- Closes the electronics end of a robot's wrist joint; a fitter takes it off to reach the plugs.
- Datum: the joint's axis, and the point where the housing's rim plane crosses it. Angles count from the side port.
- The rim is 77 mm across, seen along the axis, and slopes 21°, highest at 0°.
- A foam gasket lies on it, 3 mm thick and 3.2 mm wide, and wants about a third of squeeze.
- Three M3 standoffs end 25.7 mm up, at radius 30.5 mm and 60°, 180° and 300°. Screws are button-headed on 0.5 mm sealing washers.
- Inside, wires arch 28.5 mm high at radius 27 mm, and bulge to radius 35 mm about 21 mm up. An 11 mm solenoid at radius 29 mm, 146°, reaches 21 mm.
- IP54, coolant mist, people close by.
- 12,000 a year.

At 12,000 a year a mould pays, and PC-ABS takes knocks. But coolant mist can crack PC-ABS where it stays stressed, as under the screws. Before the mould is cut, the material must change to a PC-PBT blend, which takes knocks too and resists coolant better; the mould is then sized for that blend's shrinkage. The cap has a 2 mm wall and draws off along the joint's axis.

Its crown is 29 mm above the datum inside, just over the wires, and the shoulder is rounded for the people nearby. Three recesses, open outward, take the screw heads. Their floors rest on the standoffs, so the screws clamp solid plastic and cannot crush the gasket.

The squeeze is then set by shape alone: a 0.85 mm gap and a 1.1 mm rebate leave 1.95 mm for 3 mm of foam, which is 35%. A bead round the edge stands 1 mm outside the housing. The skirt also has a raised pad beside the solenoid and a narrow rib below the 180° screw.

CAD program (build123d, mm):

```python
"""Small cap. z = 0 lies on the joint's axis, 24.5 mm below the brief's datum; x points to the side port."""

from math import cos, radians, sin, tan
from types import SimpleNamespace as Sizes
from build123d import *

SHOULDER_OFFSET = 137.8
WRIST_2 = 99.7
LARGE = Sizes(
    name="Large", size=25, rated=127, peak=150, gear_nm=(140, 204, 369),
    r=58, port_r=57, blend=4, face=-69, end=-62.5, rim=35, slide_r=56.6,  # housing
    top=62, top_tilt=4, corner=18, port_corner=4.5, lean=3, bead=2.5,  # cap
    flange_t=12, grease_r=26, head_z=4.5,
    gear_r=55, seat=-23, brim=3.5, ring=22, spline_r=42.5, spline_t=10, pitch_r=31.8, gear_grams=(120, 480, 360, 175, 165, 3),
    m=4, screw=30, gear_bolt_r=51, gear_bolts=12, gear_bolt_angle=15, spline_bolt_r=38.5, spline_bolts=16,
    bearing=("6805", 25, 37, 7), tube_bearing=("6803", 17, 26, 5), shoulder_t=3, lock_d=39,
    shaft_seal=(30, 37, 4), tube_seal=(17, 25, 3), brim_ring=93, spline_ring=67, cord=1, key=(3, 8, 1.8),  # key: width, length, depth in the shaft
    shaft_d=28, shaft_bore=20, cam_seat=27, hub_seat=24, tube_d=19.05, tube_bore=14,
    stator_d=85, stator_bore=56, stack=16, rotor_bore=38, motor_grams=(510, 150), motor_nm=1.7, motor_amps=11,
    waves=4, brake_spring=(40, 0.5, 1.8), bearing_spring=(36, 0.35, 1.8), shim_d=42, clip_rim=(3.5, 5),  # springs: outside, strip, free height
    wheel_seat=30, clip=(28.6, 1.5, 1.6), brake_nm=1.7, disc_d=56, magnet_d=44, reader=(15, 32),
    room_r=54.8, post_r=47.5, posts=(45, 135, 225, 315), brake_plug=164,
    pin_r=47, pin_angle=180, pin_d=6, pin_head=10, pin_stem=14, pin_boss=12,
    plug_r=36.5, guard_r=32, guard_slots=(12, 17, 22, 27), guard_slot=2.6, grommet=14, board_hole=(13, 13), tube_angle=45, grip_squeeze=0.5, lead=1.8,
    channel=(18, 31), window=(12, 24, 31), pocket=(12, 21, 41.8))
SMALL = Sizes(
    name="Small", size=14, rated=14, peak=28, gear_nm=(14, 36, 70),
    r=38.5, port_r=37.5, blend=6, face=-54, end=-45.5, rim=24.5, slide_r=35.7,
    top=55.5, top_tilt=0, corner=10, port_corner=9, lean=1, bead=3.5,
    flange_t=9.5, grease_r=15.5, head_z=3,
    gear_r=35, seat=-21, brim=2.5, ring=14, spline_r=25, spline_t=6, pitch_r=17.8, gear_grams=(40, 145, 105, 42, 28, 2),
    m=3, screw=20, gear_bolt_r=32, gear_bolts=8, gear_bolt_angle=0, spline_bolt_r=22, spline_bolts=8,
    bearing=("6802", 15, 24, 5), tube_bearing=("6800", 10, 19, 5), shoulder_t=2, lock_d=26,
    shaft_seal=(18, 24, 3), tube_seal=(10, 15, 3), brim_ring=58, spline_ring=37.5, cord=0.6, key=(2, 6, 1.2),
    shaft_d=17, shaft_bore=12, cam_seat=16, hub_seat=14.5, tube_d=11.112, tube_bore=7.5,
    stator_d=50, stator_bore=30, stack=14, rotor_bore=22, motor_grams=(160, 30), motor_nm=0.25, motor_amps=1.7,
    waves=3, brake_spring=(26, 0.4, 1.7), bearing_spring=(23, 0.3, 1.7), shim_d=28, clip_rim=(2.6, 4),
    wheel_seat=20, clip=(19, 1.2, 1.3), brake_nm=0.3, disc_d=42, magnet_d=30, reader=(10.5, 24),
    room_r=35.7, post_r=30.5, posts=(60, 180, 300), brake_plug=166,
    pin_r=29, pin_angle=146, pin_d=4, pin_head=8, pin_stem=11, pin_boss=9,
    plug_r=23, guard_r=19.5, guard_slots=(8.5, 12.3, 16.1), guard_slot=1.8, grommet=11, board_hole=(11, 8), tube_angle=95, grip_squeeze=0.3, lead=1.2,
    channel=(14, 23), window=(10, 17, 23), pocket=(9.5, 17, 35))
LOCK_RELIEF = 2
LOCK_THREAD = 4
for j in (LARGE, SMALL):
    j.spline_z = j.face + j.flange_t  # the gear's output face
    j.ring_z = j.seat - j.ring  # where the gear screws bear
    j.floor_z = -j.stack - 4  # the motor side of the bulkhead
    j.seal_z = j.floor_z - 1 - j.shaft_seal[2]  # the shaft seal, between the gear's grease and the motor
    j.shoulder_z = j.seal_z - j.shoulder_t  # the inner shaft bearing's back: against the housing's shoulder and the rotor hub's nose
    j.bearing_z = j.shoulder_z - j.bearing[3]  # its front: against the lock ring and the shaft's collar
    j.boss_z = j.bearing_z - LOCK_RELIEF - LOCK_THREAD
    j.mouth_r = j.gear_r + 0.3
    j.hub_r = j.wheel_seat / 2 + 2  # the code disc's hub
    j.magnet_bore = j.tube_bearing[1] + 6
    j.grommet_neck = j.grommet / 2 - 0.9
    j.drop_r = j.post_r + 2.3  # where wires pass the board's edge
LARGE.port = SHOULDER_OFFSET + LARGE.face
SMALL.port = WRIST_2 + SMALL.face
RIM_SLOPE = 21
CAP_WALL, CAP_NOTCH, CAP_REBATE = 2, 7, 1.1
GASKET_GAP = 0.85
CAP_RIB, CAP_RIB_TOP = 1.6, 47  # the rib on a small cap's far side: degrees wide, height
PLATE_Z, PLATE_T, BOARD_T, GUARD_T = 18, 6.35, 1.6, 1.21
STANDOFFS = {"Plate standoff": (PLATE_Z, 6), "Board standoff": (10, 11), "Guard standoff": (8, 6), "Cap standoff": (5, 5), "Tool standoff": (5, 3.5)}  # length, stud
PLATE_TOP = PLATE_Z + PLATE_T
BOARD_Z = PLATE_TOP + STANDOFFS["Board standoff"][0]
BOARD_TOP = BOARD_Z + BOARD_T
GUARD_Z = BOARD_TOP + STANDOFFS["Guard standoff"][0]
CLEAR = {2: 2.4, 3: 3.4, 4: 4.5, 6: 6.6, 8: 9, 10: 11, 12: 13.5}
DOWN = (Align.CENTER, Align.CENTER, Align.MAX)


def slope(angle):
    return tan(radians(angle))


def polar(r, angle):
    return r * cos(radians(angle)), r * sin(radians(angle))


def outline(corners, plane=Plane.XY):
    """A closed outline. A corner's third number is its chamfer or, if negative, its radius."""
    if sum(a[0] * b[1] - b[0] * a[1] for a, b in zip(corners, corners[1:] + corners[:1])) < 0:
        corners = corners[::-1]
    with BuildSketch(plane) as sketch:
        Polygon(*[c[:2] for c in corners], align=None)
        for x, y, size in (c for c in corners if len(c) == 3):
            corner = sketch.vertices().sort_by_distance((x, y, 0))[0]
            if size > 0:
                chamfer(corner, size)
            else:
                fillet(corner, -size)
    return sketch.sketch


def section(corners):
    """Half the section of a round piece, in (radius, z)."""
    return outline(corners, Plane.XZ)


def drill(d, depth):
    Cylinder(d / 2, depth, align=DOWN, mode=Mode.SUBTRACT)


def rim_plane(j, lift=0):
    return Plane(Pos(0, 0, j.rim) * Rot(0, -RIM_SLOPE, 0)).offset(lift)


def cap_ring(far, near):
    """A section of a cap, round as seen along the axis, through (x, z) on the far side and on the port side."""
    middle, along = (Vector(far[0], 0, far[1]) + Vector(near[0], 0, near[1])) / 2, Vector(near[0] - far[0], 0, near[1] - far[1])
    with BuildSketch(Plane(middle, x_dir=along, z_dir=along.cross(Vector(0, 1, 0)))) as sketch:
        Ellipse(along.length / 2, along.X / 2)
    return sketch.sketch


def on_rim(j, r, lift):
    z = j.rim + GASKET_GAP / cos(radians(RIM_SLOPE)) + lift
    return (-r, z - r * slope(RIM_SLOPE)), (r, z + r * slope(RIM_SLOPE))


def cap_body(j, wall):
    """The cap as a solid: bead, leaning skirt, round shoulder and flat crown. With a wall, the room inside."""
    r, rows = j.r + 0.1, []
    for angle in (5, 20, 35, 50, 65, 78, 87):
        out, up = polar(1, angle)
        far, near = j.corner + j.lean - r - (j.corner - wall) * out, r - 0.1 - j.corner + (j.corner - wall) * out
        rows.append(((far, j.top + far * slope(j.top_tilt) - j.corner + (j.corner - wall) * up),
                     (near, j.top + near * slope(j.top_tilt) - j.port_corner + (j.port_corner - wall) * up)))
    with BuildPart() as part:
        loft([cap_ring(*row) for row in rows])
        loft([cap_ring(*on_rim(j, r - wall, -1 if wall else j.bead)), cap_ring(*rows[0])], ruled=True)
        if wall:  # the gasket's rebate
            loft([cap_ring(*on_rim(j, r - 0.15, -1)), cap_ring(*on_rim(j, r - 0.2, CAP_REBATE / cos(radians(RIM_SLOPE))))], ruled=True)
        else:
            loft([cap_ring(*on_rim(j, r + 0.9, 0)), cap_ring(*on_rim(j, r + 0.85, j.bead))], ruled=True)
        if not wall and j is SMALL:  # the raised pad over the solenoid, and the rib under the far screw
            with BuildPart():
                revolve(Rot(0, 0, j.pin_angle - 12) * section([(r - 1.5, 0), (r + 0.55, 0), (r, 38), (r - 1.5, 39)]), Axis.Z, 24)
                revolve(Rot(0, 0, 180 - CAP_RIB / 2) * section([(r - 1.5, 0), (r + 0.7, 0), (r - 0.75, CAP_RIB_TOP), (r - 1.5, CAP_RIB_TOP + 1)]), Axis.Z, CAP_RIB)
                split(bisect_by=rim_plane(j, GASKET_GAP + 1), keep=Keep.TOP)
    return part.part


def cap_seat(j, angle):
    """Height of a standoff's top; on the high side of a large cap there is one standoff more."""
    raised = j is LARGE and cos(radians(angle)) > 0
    return GUARD_Z + GUARD_T + STANDOFFS["Cap standoff"][0] + raised * STANDOFFS["Guard standoff"][0]


def cap_notches(j, wall):
    """The recesses for the screw heads, open outward. With a wall, their backs."""
    with BuildPart() as part:
        for angle in j.posts:
            with BuildSketch(Plane.XY.offset(cap_seat(j, angle) + CAP_WALL - wall)), Locations(polar(j.post_r + 6, angle)):
                SlotCenterToCenter(12, CAP_NOTCH + 1.6 * wall, rotation=angle)
            extrude(amount=12, taper=-5)
    return part.part


j = SMALL

with BuildPart() as part:
    add(cap_body(j, 0))
    add(cap_notches(j, 0), mode=Mode.SUBTRACT)
    with BuildPart(mode=Mode.SUBTRACT):
        add(cap_body(j, CAP_WALL))
        add(cap_notches(j, CAP_WALL), mode=Mode.SUBTRACT)
    with Locations([(*polar(j.post_r, a), cap_seat(j, a) + CAP_WALL) for a in j.posts]):
        drill(CLEAR[3], CAP_WALL)

result = part.part
```
